Beam of a quadcopter's front arm, from hinge to motor mount. Datum: the hinge end's axis, x outward; the rotor's axis is at x = 158.

- Inner end: slides over a spigot 16.6 mm square, from x = 10 to 35, bonded with 0.2 mm of glue a side. The spigot has an M3 thread underneath at x = 30.5.
- Outer end: held between two foot plates 20 mm apart, by 5 mm round spacers across the arm at x = 111 and 131, on the axis. From x = 138.5 the plates bend toward each other to meet the motor mount, so the beam must end before that.
- One of three motor leads runs inside and comes out on top at x = 121, through a grommet for a 10 mm hole.
- Landing: 170 N upward at x = 191.
- Antennas are near. A chafed lead must not short. Low cost counts for more than stiffness.
- 600 a year.

A square box tube suits both ends: flat sides for the foot plates, and a socket that can't turn on its spigot. With 20 mm outside and a 1.5 mm wall, the inside is 17 mm, as the glue gap asks.

The landing bends it most where the spigot ends: 170 N × 156 mm = 26.5 N m. On a section modulus of 637 mm³ that is 42 MPa, which phenolic laminate bears. The material also insulates, lets radio through and is cheap. It is several times softer than carbon, so the arm's vibration has to be measured in flight.

Tube stock is sawn to 128 mm, from x = 10 to 138, and drilled:

- 3.2 mm underneath for the root screw;
- two cross holes of 5.05 mm for the spacers, at mid-height where bending stress is least;
- 10 mm on top for the grommet, between the cross holes, where the tube carries only the outer spacer's push: 170 N × 80 / 20 × 10 mm = 7 N m.

CAD program (OpenSCAD, mm):

```openscad
// Front tube.

$fn = 96;

M3_CLEAR = 3.2;
FRONT_REACH = 158;
TUBE = 20;
TUBE_WALL = 1.5;
TUBE_R = 1.5;
TUBE_START = 10;  // from the pivot
TUBE_SHORT = 20;  // short of the rotor axis
LEAD_HOLE_D = 10;
LEAD_HOLE_AT = -37;
ROOT_SCREW = 30.5;
TUBE_BOLTS = [-47, -27];
CROSS_D = 5;
eps = 0.01;

function tube_length(reach) = reach - TUBE_START - TUBE_SHORT;

module tube_profile() {
    difference() {
        offset(r = TUBE_R)
            square(TUBE - 2 * TUBE_R, center = true);
        square(TUBE - 2 * TUBE_WALL, center = true);
    }
}

module tube(reach) {
    difference() {
        translate([TUBE_START, 0, 0])
            rotate([90, 0, 90])
                linear_extrude(height = tube_length(reach))
                    tube_profile();

        translate([ROOT_SCREW, 0, -TUBE])
            cylinder(h = TUBE, d = M3_CLEAR);

        for (x = TUBE_BOLTS)
            translate([reach + x, 0, 0])
                rotate([90, 0, 0])
                    cylinder(h = TUBE + 2 * eps, r = CROSS_D / 2 + 0.025, center = true);

        // the middle phase lead goes inside
        translate([reach + LEAD_HOLE_AT, 0, 0])
            cylinder(h = TUBE, d = LEAD_HOLE_D);
    }
}

tube(FRONT_REACH);
```
